An industrial robot needs a permanent plate for its rating data, readable by someone standing next to it. It goes on the flat side of the steel connector box at the robot's base, a face 252 mm long and 416 mm high. Four M4 threads wait there in a rectangle 106 mm wide and 216 mm high, for button-head screws 8 mm long. The rectangle's middle is 283 mm above the floor. The hall is dusty and is wiped down with wet cloths. Yearly need: 120.

The four threads set the proportions. The plate is 126 × 236 mm, which leaves 10 mm from each hole's centre to the edge and stays well inside the box's flat side. That gives a large field for text that can be read while standing.

It carries no load, so 1.5 mm of sheet is enough to lie flat between screws 216 mm apart. Stainless steel 304 doesn't rust when wet cleaning or a scratch gets through the paint.

A laser cuts the outline and holes in one pass, with no tool to pay for at 120 a year. The holes are 4.5 mm for M4, and the corners have a 5 mm radius so they don't catch cloths or hands. Light paint gives the text its background.

A blank plate would tell the reader nothing, so the rating data is engraved 0.3 mm deep after painting and filled with black enamel, which wet cloths can't wipe off. The capitals are 10 mm high: eyes 1.6 m above the floor and 1 m from the box are 1.65 m from the plate's middle, and the slant makes the letters look 6 mm high, about 1/270 of that distance.

Five lines give the robot's load, reach, mass, supply and protection. Below them is room for seven more, for the maker's name and address, the serial number and the year. These aren't in the model; they are engraved and filled in the same way, robot by robot.

The model, in CadQuery:

```python
"""Rating plate."""

import cadquery as cq

CLEAR = {3: 3.4, 4: 4.5, 5: 5.5, 6: 6.6, 8: 9, 10: 11, 12: 13.5, 16: 17.5}  # ISO 273 medium

THIN = 1.5
RATING_PLATE = (126, 236)
RATING_DATA = ("LOAD 160 kg", "REACH 3.15 m", "MASS 1080 kg", "400 V 3~", "15 kW IP54")
CAPITAL, ENGRAVED = 10, 0.3  # height and depth of the letters, which are filled with black enamel
TEXT_AT, TEXT_PITCH = (-52, 93), 16  # upper left corner of the first line, and the step to the next; seven lines stay free below

RATING_HOLES = (106, 216)


def lettering(lines):
    """Lines of text, scaled so that the capitals have their height in any font."""
    capital = cq.Workplane("XY").text("H", 100, 1, combine=False).val()
    size = 100 * CAPITAL / capital.BoundingBox().ylen
    placed = []
    for k, line in enumerate(lines):
        text = cq.Workplane("XY").text(line, size, 2 * ENGRAVED, combine=False)
        box = text.val().BoundingBox()
        placed.append(
            text.translate((TEXT_AT[0] - box.xmin, TEXT_AT[1] - k * TEXT_PITCH - box.ymax, THIN - ENGRAVED))
        )
    return placed


plate = (
    cq.Workplane("XY")
    .box(*RATING_PLATE, THIN, centered=(True, True, False))
    .edges("|Z")
    .fillet(5)
    .faces(">Z")
    .workplane(origin=(0, 0, THIN))
    .rect(*RATING_HOLES, forConstruction=True)
    .vertices()
    .hole(CLEAR[4])
)

for letters in lettering(RATING_DATA):
    plate = plate.cut(letters)

result = plate
```
